- Stops oil from creeping along nine motor leads into a terminal box.
- Sits in a round chamber of 12.5 diameter inside a hollow shaft, between two flat washers with 8.2 bores.
- A screwed nipple presses the outer washer inwards and squeezes the piece along its axis.
- Leads: eight of 0.5 mm², about 1.4 mm over the insulation, and an earth of 0.75 mm², about 1.7 mm. All must pass within the washers' bores.
- Each lead is threaded through by hand.
- Mineral oil on one side, at about 0.3 bar when warm.
- Nothing moves in service.
- 2,000 a year.

One common hole would leave channels between round leads that no squeeze closes. Each lead therefore gets its own hole, slightly smaller than its insulation: eight of 1.3 and one of 1.6 for the earth.

The earth goes in the middle and the others on a radius of 2.9. Their outer edges reach 3.55, inside the washers' 4.1, and about 0.9 mm of rubber remains between neighbours.

NBR stands mineral oil. The plug is compression moulded with a core pin for each hole, and the mould parts at an end face, so no flash line crosses the sealing surface.

Outside it is a taper, 12.7 to 11.5 over 10 mm. The small end enters the 12.5 chamber easily and the large end already grips it. The same taper frees the piece from the mould. Tightening the nipple then shortens the rubber and drives it against wall and leads.

CAD program (build123d, mm):

```python
"""Lead packing. The pressure nipple squeezes it round each lead, and keeps the oil out of the box."""

from build123d import *

ON_FACE = (Align.CENTER, Align.CENTER, Align.MIN)
PACKING_D = 12.7
PACKING_NOSE_D = 11.5
PACKING_L = 10
PACKING_HOLE_D, PACKING_HOLE_R, PACKING_EARTH_D = 1.3, 2.9, 1.6  # a tight hole for each lead, the earth in the middle
POLES = 8

with BuildPart() as packing:
    Cone(PACKING_D / 2, PACKING_NOSE_D / 2, PACKING_L, align=ON_FACE)
    Hole(PACKING_EARTH_D / 2)
    with PolarLocations(PACKING_HOLE_R, POLES):
        Hole(PACKING_HOLE_D / 2)

result = packing.part
```
